Please design the stub on which a robot's wrist box swings in its fork. The same part serves both sides, two a robot, 40 a year. Datum is the box's flat outer face, z outward.

- Box: three M6 threads and, on the gear's side only, three 6 mm dowels midway between them, all on a 32 mm circle.
- Ball bearing 45 × 58 × 7, from z = 2.5 to 9.5. It goes on from the box's end before the stub is fitted.
- Drive gear, one side only: z = 9.9 to 21.9, with the same six holes and a recess 49.04 across and 3 deep in its inner face. The stub centres it.
- Other side: a 5.6 mm cable passes through the middle in a plastic bush 20 mm across and 12 long.

The gear brings up to 180 N m, and its teeth push sideways with 5.5 kN at z = 16. The wrist gets rain and hose water.

Everything here is round about one axis, so the stub is turned and its six holes are drilled on the mill. 303 stainless cuts freely and needs no coating that would spoil the bearing fit.

The journal is 45.01 mm, a light press for the inner ring, and 9.5 long. It ends at a 49 mm collar, which stops the ring 2 mm up its side and reaches 3.4 mm further to fill the gear's recess and centre it. The stub ends there, 12.9 from the box.

The torque passes in the dowels: 180 / (3 × 0.016) = 3.75 kN each, or 133 MPa of shear in a 6 mm pin. Their holes are reamed together with the box's so that all three line up. The 20 mm bore takes the cable's bush and still leaves 2.7 mm of metal inside the screw holes.

The part in CadQuery (millimetres):

```python
"""Trunnion."""

import cadquery as cq

WRIST_DOWEL = (6, 28)
DOWEL_PLAY = 0.02
THIN_GRIP = 0.01
FORK_Y = 58
TINE_FLOOR = 8.5
GEAR_Z = TINE_FLOOR + 0.4
TRUNNION_D = 45
TRUNNION_BORE = 20
TRUNNION_PCD = 32
TRUNNION_COLLAR = 49
TRUNNION_END = GEAR_Z + 3
WRIST_FLAT = 57
CLEAR = {3: 3.4, 4: 4.5, 5: 5.5, 6: 6.6, 8: 9, 10: 11}

r, seat, end = (TRUNNION_D + THIN_GRIP) / 2, FORK_Y + TINE_FLOOR - WRIST_FLAT, FORK_Y + TRUNNION_END - WRIST_FLAT
bore, collar = TRUNNION_BORE / 2, TRUNNION_COLLAR / 2

trunnion = (
    cq.Workplane("XZ")
    .polyline([
        (bore + 1, 0), (r - 0.5, 0), (r, 0.5), (r, seat), (collar, seat),
        (collar, end - 0.3), (collar - 0.3, end), (bore + 1, end), (bore, end - 1), (bore, 1),
    ])
    .close()
    .revolve(360, (0, 0), (0, 1))
    .copyWorkplane(cq.Workplane("XY", origin=(0, 0, end)))
    .polarArray(TRUNNION_PCD / 2, 0, 360, 3)
    .hole(CLEAR[6])
    .polarArray(TRUNNION_PCD / 2, 60, 360, 3)
    .hole(WRIST_DOWEL[0] + DOWEL_PLAY)
)

result = trunnion
```
